- Houses the camera that watches the right flank of a cleaning robot.
- It sits on a doubly curved white ASA shell, 3.5 mm thick. Datum: a point on that skin, x aft, y down along the skin, z straight out.
- Camera: sealed, 36 mm along x, 58 along y, 14 deep. The centre of its front is at (−20, 0, 26). It looks out, turned from z 22 degrees ahead and 6 down, and rolled 12 degrees about its line of sight, aft side up, with a wide view that nothing may cut off.
- Its 4 mm lead enters the shell by a 16 mm hole at (−15, 0).
- No more than 45 mm may stand off the skin, and knocks should glance off.
- Rain, sun and hose spray; the camera gives off 1 W.
- 200 a year.

I mould it in ASA, like the shell: it stands sunlight, matches in colour and bonds well. An aluminium tool is enough for 200 a year, and it parts along the shell's curve, so the edge fits the skin all round.

The shape is a low, nearly round blister, about 170 mm across, that rises 36 mm and slopes on every side, so a doorpost slides over it. The wall is 2.6 mm, and 3 to 3.5 round the camera's recess, which is even enough for the moulding.

The camera sits in a recess that widens outward like a scoop. This keeps the blister's own edge out of the wide view.

Under the camera a hollow spigot, 14.6 mm at its end, drops 4 mm into the shell's hole. It places the pod for gluing and leads the cable through. It leaves a gap of 0.6 mm all round in the hole, and splashes that come in by the slit could pass there into the shell, so its end gets a bead of sealant from inside the shell.

A slit, 32 × 4 mm, at the back, airs the inside, away from the spray of forward travel. It can't drain the pod: its lowest edge is at y = 28, but the room inside reaches down to y = 80, so with the slit alone over 50 mm of water could stand there. So the pod's edge has a notch at its lowest point, (0, 83), 8 mm wide and 5 high, which is kept free of glue. The notch is open toward the skin, so the tool needs no slide for it.

The part in CadQuery (millimetres):

```python
"""Right pod."""

import math
import cadquery as cq

BOND = 0.2
NOSE, TAIL, HALF, SEAM, ROOF = -930, 280, 350, 600, 1078
NOSE_R, CORNER_R, TAIL_R = 1100, 230, 120
DOME = [(560, -933, 284, 352, 232, 120), (SEAM, NOSE, TAIL, HALF, CORNER_R, TAIL_R), (700, -915, 268, 344, 214, 122),
        (800, -886, 252, 333, 194, 126), (880, -845, 232, 316, 180, 130), (945, -795, 204, 291, 170, 130),
        (995, -735, 165, 258, 160, 122), (1035, -652, 110, 212, 140, 106), (1061, -530, 40, 158, 110, 84), (ROOF, -330, -55, 96, 68, 54)]
POD_AT, POD_SIZE, POD_EYE, POD_WALL, POD_SPIGOT, POD_LOW = (-32, 888), (176, 166, 36), (36, 58, 14), 2.6, -15, 4
POD_ROWS = [(-0.6, 1.08, 27), (-0.17, 1, 31), (0.25, 0.87, 45), (0.55, 0.7, 58), (0.8, 0.5, 68), (0.95, 0.28, 78), (1, 0.1, 90)]  # share of the rise, share of the width, lean
POD_VENT, POD_VENT_AT, POD_VENT_LEAN = (32, 4), (54, 22), 14
POD_DRAIN, POD_DRAIN_AT = (8, 5), (83, -6.6)  # the drain notch's width and height, and y and z of the edge's lowest point


def facing(point, way, across=(1, 0, 0)):
    """A plane at point whose z looks along way."""
    way, across = cq.Vector(way).normalized(), cq.Vector(across)
    return cq.Plane(point, (across - way * across.dot(way)).normalized(), way)


def oblong(w, h, r, centre=(0, 0, 0)):
    return cq.Sketch().rect(w, h).vertices().fillet(r).reset().moved(cq.Location(cq.Vector(*centre)))


def turned(points, x):
    """Revolves a section of (radius, height) about the upright line at x."""
    return cq.Workplane("XZ", origin=(x, 0, 0)).polyline(points).close().revolve(360, (0, 0, 0), (0, 1, 0))


def ring(z, nose, tail, half, front, rear):
    """Points round the right half of a row, from nose to tail: x, y and the angle of the outward normal."""
    bow = NOSE_R * half / HALF
    a = math.asin((half - front) / (bow - front))
    x, q = nose + bow - (bow - front) * math.cos(a), math.pi / 2
    on = lambda cx, cy, r, t: (cx - r * math.cos(t), cy + r * math.sin(t), t)
    return [*(on(nose + bow, 0, bow, a * k / 3) for k in range(3)),
            *(on(x, half - front, front, a + (q - a) * k / 6) for k in range(6)),
            *((x + (tail - rear - x) * k, half, q) for k in (0, 0.06, 0.2, 0.5, 0.8, 0.95)),
            *(on(tail - rear, half - rear, rear, q + q * k / 5) for k in range(5)),
            *((tail, (half - rear) * k, 2 * q) for k in (1, 0.8, 0.45, 0))]


def even(rows, count=32):
    """Rows at even steps on smooth curves through the given ones."""
    steps = [math.hypot(b[0] - a[0], b[3] - a[3]) for a, b in zip(rows, rows[1:])]
    rates = [[(v - u) / h for u, v in zip(a, b)] for a, b, h in zip(rows, rows[1:], steps)]
    slopes = [rates[0], *([(p * g + q * h) / (g + h) for p, q in zip(a, b)] for a, b, h, g in zip(rates, rates[1:], steps, steps[1:])), rates[-1]]
    out = []
    for i in range(count):
        s, k = i * sum(steps) / (count - 1), 0
        while k < len(steps) - 1 and s > steps[k]:
            s, k = s - steps[k], k + 1
        t, h = s / steps[k], steps[k]
        out.append([(1 + 2 * t) * (1 - t) ** 2 * a + t * (1 - t) ** 2 * h * p + t * t * (3 - 2 * t) * b + t * t * (t - 1) * h * q
                    for a, b, p, q in zip(rows[k], rows[k + 1], slopes[k], slopes[k + 1])])
    return out


def dome(inset=0):
    """The white dome as one solid, or what lies inset within its skin."""
    rows, wires = even(DOME), []
    closed = lambda half: [(x, -y, z) for x, y, z in half[::-1]] + half[1:-1]
    middle = closed([(x, y, 0) for x, y, _ in ring(*DOME[4])])
    run = [0.0]
    for p, q in zip(middle, middle[1:] + middle[:1]):
        run.append(run[-1] + math.dist(p, q))
    for k, row in enumerate(rows):
        a, b = rows[max(k - 1, 0)], rows[min(k + 1, len(rows) - 1)]
        rise = -inset * (math.sin(math.atan2(a[3] - b[3], b[0] - a[0])) if b is not row else 1)
        points = []
        for (x, y, t), p, q in zip(ring(*row), ring(*a), ring(*b)):
            lean = ((p[0] - q[0]) * math.cos(t) + (q[1] - p[1]) * math.sin(t)) / (b[0] - a[0])
            out = lean * rise - inset * math.hypot(1, lean)
            points.append((x - out * math.cos(t), y + out * math.sin(t), row[0] + rise))
        edge = cq.Edge.makeSpline([cq.Vector(*p) for p in closed(points)], periodic=True, parameters=run)
        wires.append(cq.Wire.assembleEdges([edge]))
    return cq.Solid.makeLoft(wires)


def on_flank(x, z, side):
    """The plane that touches the dome where a level line from its middle leaves it."""
    skin = dome()
    line = cq.Edge.makeLine(cq.Vector(x, 0, z), cq.Vector(x, side * 2 * HALF, z))
    point = max(line.intersect(skin).Vertices(), key=lambda v: side * v.Center().y).Center()
    normal = cq.Workplane(obj=skin).faces("not %PLANE").val().normalAt(point)
    return facing(point, normal * math.copysign(1, side * normal.y))


def pod_window(side):
    """The plane of the camera's front, about the pod's seat: it looks out and ahead, and is rolled a little."""
    return facing((-20, 0, POD_SIZE[2] - 10), (-0.4, side * 0.1, 1), (1, -side * 0.2, 0))


def pod_body(side, inset=0):
    """The blister with the camera's scoop, or what lies inset within its skin."""
    (w, h, rise), (a, b, deep) = POD_SIZE, POD_EYE
    rows = []
    for z, share, lean in POD_ROWS:
        rx, ry = (size * share / 2 - inset * math.cos(math.radians(lean)) for size in (w, h))
        centre = cq.Vector(0, 0, z * rise - inset * math.sin(math.radians(lean)))
        rows.append(cq.Wire.makeEllipse(rx, ry, centre, cq.Vector(0, 0, 1), cq.Vector(1, 0, 0)))
    more = 2 * (inset + BOND)
    scoop = (
        cq.Workplane(pod_window(side))
        .placeSketch(
            oblong(a + more, b + more, 4 + inset, (0, 0, -deep - inset)),
            oblong(a + more + 21, b + more + 10, 7 + inset, (4.5, 0, 16 - inset)),
        )
        .loft()
    )
    return cq.Workplane(obj=cq.Solid.makeLoft(rows)).cut(scoop)


def pod_seat(side):
    return dome(-BOND).moved(on_flank(*POD_AT, side).location.inverse)


def pod_vent(side):
    return (
        cq.Workplane("XY")
        .pushPoints([(POD_VENT_AT[0], side * POD_VENT_AT[1])])
        .slot2D(*POD_VENT, -side * POD_VENT_LEAN)
        .extrude(POD_SIZE[2], taper=-1)
    )


side = 1

pod = pod_body(side).cut(pod_body(side, POD_WALL)).cut(pod_seat(side))
pod = pod.union(turned([(0, -POD_LOW), (7.3, -POD_LOW), (7.7, 17), (0, 17)], POD_SPIGOT))
pod = pod.cut(cq.Workplane(pod_window(side)).workplane(offset=-POD_EYE[2]).rect(20, 20).extrude(POD_EYE[2] + 10))
pod = pod.cut(turned([(0, -POD_LOW), (5.3, -POD_LOW), (4.9, 17), (0, 17)], POD_SPIGOT))
pod = pod.cut(pod_vent(side))
# The drain notch goes right through the edge, from the room inside to the open
pod = pod.cut(
    cq.Workplane("XY")
    .box(POD_DRAIN[0], 16, POD_DRAIN[1] + 3, centered=(True, True, False))
    .translate((0, side * POD_DRAIN_AT[0], POD_DRAIN_AT[1] - 3))
)

result = pod
```
